A ring is wanted that keeps blood spray inside a centrifuge's chamber, between deck, bowl and hinged lid; radii are from the rotor's axis and heights from the bench. It is held by the deck's round edge, 145 in radius and 3 thick with its top at 190.5, inside a recess of 148.3 radius, and it also closes the gap to the bowl's steel neck, 141 in outside radius, which it has to centre before the bowl's screws are tightened. The shut lid's dished face stands 198.8 up at radius 138 and 196.5 at radius 145, and shutting may take at most 40 N at the lid's front edge, lock included; the ring is wiped with neutral cleaner and 70% ethanol, at a rate of 3,000 machines a year.

One ring has three faces to seal, and the 40 N limit decides its top. Solid rubber squeezed by the lid would be far too stiff, so the lid meets a free lip that bends instead.

The lip leans up and inward for about 12 mm and thins from 2.3 to 1.7. Its tip stands at 201.2, so the lid's face at 198.8 bends it down by 2.4, which leaves some travel for an uneven lid. I estimate that this takes about 30 N at the front edge, still to be tested.

Below, a 3 mm groove grips the deck's edge; the rubber reaches 3 mm over it and 2 mm under it, so the ring snaps in without glue. An inner lip of 140.5 radius is 0.5 tighter than the bowl's neck all round; it closes that gap and pushes the loose bowl to the centre.

EPDM of 70 Shore A withstands the cleaner and ethanol. It is compression moulded in one piece, so there is no joint to leak, and flash is kept off the lips.

CAD program (build123d, mm):

```python
"""Gasket."""

from build123d import *

WALL = 3
SEAT_Z, SEAT_R, MOUTH_R = 190.5, 148, 145
NECK_R = 140


def outline(points):
    """A face through corners (x, y), or (x, y, radius) where one is rounded."""
    with BuildSketch() as s:
        Polygon(*[p[:2] for p in points], align=None)
        for x, y, r in (p for p in points if len(p) == 3):
            fillet(s.vertices().sort_by_distance((x, y, 0))[0], r)
    return s.face()


def turned(points):
    return Solid.revolve(Plane.XZ * outline(points), 360, Axis.Z)


low = SEAT_Z - WALL
foot = [(NECK_R + 0.5, SEAT_Z + 1.8), (NECK_R + 0.5, SEAT_Z), (MOUTH_R - 1.6, low + 0.5), (MOUTH_R, low - 1.5), (MOUTH_R + 2, low - 1.5), (MOUTH_R + 2, low)]
with BuildPart() as p:  # its foot grips the deck's edge and seals round the bowl's neck
    add(turned([*foot, (MOUTH_R, low), (MOUTH_R, SEAT_Z), (SEAT_R, SEAT_Z), (SEAT_R, 194.8, 3), (137.8, 201.2), (136.9, 199.7), (145.2, 193.8), (145.2, SEAT_Z + 1.8)]))

result = p.part
```
